This piece ties a crawler's formed cover to its sheet metal deck. One serves each side, and left and right should be the same.

1. Datum: the deck's top, at the rail's middle; x forward, y outward from the crawler's centre plane, z up.
2. The deck has M3 nuts at x = ±36, y = 65, and ends at y = 78.
3. The cover's inner wall stands at y = 94.4 at deck level and leans inward by 3°. Its M3 screws come from outside at x = ±43, z = 17. Nobody can reach behind them.
4. On one side a switch and a charging socket fill the space inside the wall from x = −17 to +36.5, above z = 17.
5. On the other side a cable clip is screwed down with M3 from above at x = 0, y = 83.
6. Each cover screw carries up to 35 N up or down when the crawler is lifted by its tail.
7. 300 a year.

An angle does this: a foot on the deck and a leg against the wall. It is 1.9 mm 5052 sheet, which bends without cracking at a 2 mm radius. The bend is 93° instead of 90°, so the leg lies flat on the leaning wall.

The cover screws can't be reached from behind, so each leg hole takes a self-clinching M3 nut. The leg rises to them only as two ears, 12 mm wide. Between the ears it stops 9 mm above the deck and so stays under the switch and the socket. A third clinch hole in the foot is for the cable clip. The piece is symmetrical, so one part fits both sides.

The load of 35 N acts about 27 mm outside the foot's screws. Taken by half of the 98 mm length, less the screw hole, that is about 35 MPa, against a yield of 193.

CAD program (OpenSCAD, mm):

```openscad
// Side rail.

$fn = 96;
eps = 0.01;

M3_CLEAR = 3.4;
CLINCH_HOLE = 4.2;
WALL = 2;
DRAFT = 3;
RIM_Z = 80;
HALF_W = 98;
SKIRT_SCREW_Z = 128;  // from the ground; above the drive belts outside the cover, so that a straight driver reaches the screws
SHEET = 1.9;
BEND_R = 2;
CHASSIS_Z = 109;
CHASSIS_TOP = CHASSIS_Z + SHEET;
RAIL_PITCH = 86;
RAIL_EAR = 12;
RAIL_WAIST_Z = 120;
RAIL_FOOT_Y = 58;
RAIL_SCREW_Y = 65;
RAIL_SCREW_X = 36;
RAIL_L = RAIL_PITCH + RAIL_EAR;
RAIL_TOP = SKIRT_SCREW_Z + RAIL_EAR / 2;
RAIL_CLAMP_Y = 83;
CORNER_R = 3;
WAIST_R = 4;

function polar(radius, degrees) = radius * [cos(degrees), sin(degrees)];

// Outside of the shell's drafted side wall at height z.
function side_y(z) = HALF_W - (z - RIM_Z) * tan(DRAFT);

RAIL_BEND_Y = side_y(CHASSIS_TOP) - WALL - (BEND_R + SHEET) * tan(45 + DRAFT / 2);
RAIL_BEND_Z = BEND_R + SHEET;
RAIL_BEND = [RAIL_BEND_Y, RAIL_BEND_Z];
RAIL_LEG = RAIL_BEND + polar(RAIL_BEND_Z, DRAFT);  // (y, z) where the outside of the leg leaves the bend

// Distance from the bend, up the leg, of height z from the ground.
function along(z) = (z - CHASSIS_TOP - RAIL_LEG[1]) / cos(DRAFT);

// The bent sheet in (y, z), a little too long at both ends.
module rail_section() {
    steps = 32;
    angles = [for (i = [0:steps]) -90 + i * (90 + DRAFT) / steps];
    leg_end = polar(along(RAIL_TOP) + 1, 90 + DRAFT);
    polygon(concat(
        [[RAIL_FOOT_Y - 1, 0]],
        [for (a = angles) RAIL_BEND + polar(BEND_R + SHEET, a)],
        [RAIL_LEG + leg_end, RAIL_BEND + polar(BEND_R, DRAFT) + leg_end],
        [for (i = [steps:-1:0]) RAIL_BEND + polar(BEND_R, angles[i])],
        [[RAIL_FOOT_Y - 1, SHEET]]
    ));
}

module rail_foot() {
    difference() {
        hull() {
            for (k = [-1, 1])
                translate([k * (RAIL_L / 2 - CORNER_R), RAIL_FOOT_Y + CORNER_R])
                    circle(CORNER_R);
            translate([-RAIL_L / 2, RAIL_FOOT_Y + CORNER_R])
                square([RAIL_L, RAIL_BEND_Y - RAIL_FOOT_Y - CORNER_R]);
        }
        for (k = [-1, 1])
            translate([k * RAIL_SCREW_X, RAIL_SCREW_Y])
                circle(d = M3_CLEAR);
        translate([0, RAIL_CLAMP_Y])  // the left rail carries the P-clip of the battery's feed
            circle(d = CLINCH_HOLE);
    }
}

// In (x, distance from the bend); it runs on below to take in the bend.
module rail_leg() {
    below = 2 * RAIL_BEND_Z;
    difference() {
        offset(r = CORNER_R) offset(delta = -CORNER_R)
            difference() {
                translate([-RAIL_L / 2, -below])
                    square([RAIL_L, below + along(RAIL_TOP)]);
                translate([0, along(RAIL_TOP)])  // between its ears it stays under the switch and the charging socket
                    offset(r = WAIST_R)
                        square([RAIL_PITCH - RAIL_EAR - 2 * WAIST_R,
                                2 * (along(RAIL_TOP) - along(RAIL_WAIST_Z) - WAIST_R)], center = true);
            }
        for (k = [-1, 1])
            translate([k * RAIL_PITCH / 2, along(SKIRT_SCREW_Z - WALL * tan(DRAFT))])
                circle(d = CLINCH_HOLE);
    }
}

// The bent sheet, trimmed to the outlines of its foot and its leg.
intersection() {
    rotate([90, 0, 90])
        linear_extrude(RAIL_L + 2, center = true)
            rail_section();
    union() {
        translate([0, 0, -eps])
            linear_extrude(SHEET + 2 * eps)
                rail_foot();
        translate([0, RAIL_LEG[0], RAIL_LEG[1]])
            rotate([90 + DRAFT, 0, 0])
                translate([0, 0, -1])
                    linear_extrude(RAIL_BEND_Z + 2)
                        rail_leg();
    }
}
```
